Please design the pin that a planet gear turns on. It spans a carrier window 46.3 long. Ahead of the window is a blind seat of 20, 12 deep; behind it is a through seat of 26 in a cheek 13.7 thick. The pin goes in from behind, its middle 48.1 from the carrier's axis. A ring of 77 round that axis then laps the edge of the 26 seat by 3.4, which keeps the pin in but leaves the middle of its head uncovered.

The planet's bore is 35.515. Between it and the pin run 19 loose rollers, 5 x 39.8, held only by grease during assembly, with 0.015 of play. A washer with a bore of 25.8 stands at each end.

The load is 13.9 kN, tangential to the carrier, and 41.6 kN in an emergency stop. The planet turns at 213 rpm on the pin. The rollers need a grease store for life, and a fitter must be able to get the pin out again. Three go into each gearbox, so 900 a year.

The rollers run straight on the pin, so it is 100Cr6, hardened and ground. Bore, rollers and play fix the raceway at 35.515 - 10 - 0.015 = 25.5.

I step it: nose 20.03, raceway 25.5, head 26.03. The raceway then passes the 26 seat untouched, and only nose and head are pressed. A chamfer of 1.25 at the raceway's start spreads the loose rollers as the pin enters.

Length is 11 + 46.3 + 13.5 = 70.8, just below the cheek's face.

A bore of 8.5 stores grease, and a 3 mm cross hole at mid-window feeds the rollers. It points radially, a quarter turn from the load. Taken as simply supported, the pin bends with 91 N m / 1,608 mm³ = 57 MPa, or 171 in an emergency stop.

The front seat is blind, so the pin can't be driven out. The head stays soft and is tapped M10, 12 deep, for a puller. The ring leaves this thread open, and grease can creep out of the bore through it, so as drawn the store isn't sure to last for life. A set screw M10 x 10 must close the thread once the pin is in and its bore is filled; it comes out again for the puller.

CAD program (build123d, mm):

```python
"""Second pin. Its seat is blind, so its head stays soft and has a puller's thread. The lead-in of its raceway spreads the loose needles."""

from collections import namedtuple
from build123d import *

Stage = namedtuple("Stage", "module width thinning ring_thinning window_at window_width window_r window_floor nose_length head_length pin_d pin_lead needle_d washer_t recess_r")
P = namedtuple("P", "d z c r", defaults=(0, 0))  # a corner of a turned outline: diameter, station, and its chamfer or radius
edge = 0.5
press = 0.03  # the planet pins' noses and heads, over their holes
lead = 1
end_play = 0.3
long_needle_d = 5
second = Stage(module=1.75, width=45, thinning=0.03, ring_thinning=0.03, window_at=174, window_width=67, window_r=6, window_floor=10.5, nose_length=11, head_length=13.5,
               pin_d=25.5, pin_lead=1.25, needle_d=long_needle_d, washer_t=3, recess_r=0.5)
pin_nose_d = 20
pin_head_d = 26
pin_bore = 8.5
grease_hole_d = 3
puller_thread = 10
puller_depth = 12
washer_proud = 0.5


def window_length(stage):
    return stage.width + 2 * washer_proud + end_play


def pin_length(stage):
    return stage.nose_length + window_length(stage) + stage.head_length


def half_section(outside, *bores):
    """The half section between an outside outline and the bores within it, to be revolved about z."""
    inside = [p for bore in bores for p in bore] or [P(0, p.z) for p in (outside[0], outside[-1]) if p.d]
    corners = inside + outside[::-1]
    with BuildSketch(Plane.XZ) as section:
        Polygon(*[(p.d / 2, p.z) for p in corners], align=None)
        for p in corners:
            if p.c:
                chamfer(section.vertices().sort_by_distance((p.d / 2, p.z, 0))[0], p.c)
            if p.r:
                fillet(section.vertices().sort_by_distance((p.d / 2, p.z, 0))[0], p.r)
    return section.sketch


def from_top(x, height, z):
    return Plane((x, height, z), x_dir=(1, 0, 0), z_dir=(0, 1, 0))


def pin_outlines(stage):
    """From z = 0: the nose, which finds the way, the raceway, which passes the head's hole untouched, and the head. Nose and head are pressed."""
    head_at, end = stage.nose_length + window_length(stage), pin_length(stage)
    return ([P(pin_nose_d + press, 0, c=lead), P(pin_nose_d + press, stage.nose_length, r=edge), P(stage.pin_d, stage.nose_length, c=stage.pin_lead),
             P(stage.pin_d, head_at), P(pin_head_d + press, head_at + lead), P(pin_head_d + press, end, c=edge)],
            [P(pin_bore, 0, c=edge), P(pin_bore, end, c=lead)])


def grease_hole_at(stage):
    return stage.nose_length + window_length(stage) / 2


stage = second
puller = True

with BuildPart() as pin:
    revolve(half_section(*pin_outlines(stage)), Axis.Z)
    with Locations(from_top(0, stage.pin_d, grease_hole_at(stage))):
        Hole(grease_hole_d / 2, stage.pin_d)
    if puller:
        with Locations((0, 0, pin_length(stage))):
            Hole(puller_thread / 2, puller_depth)

result = pin.part
```
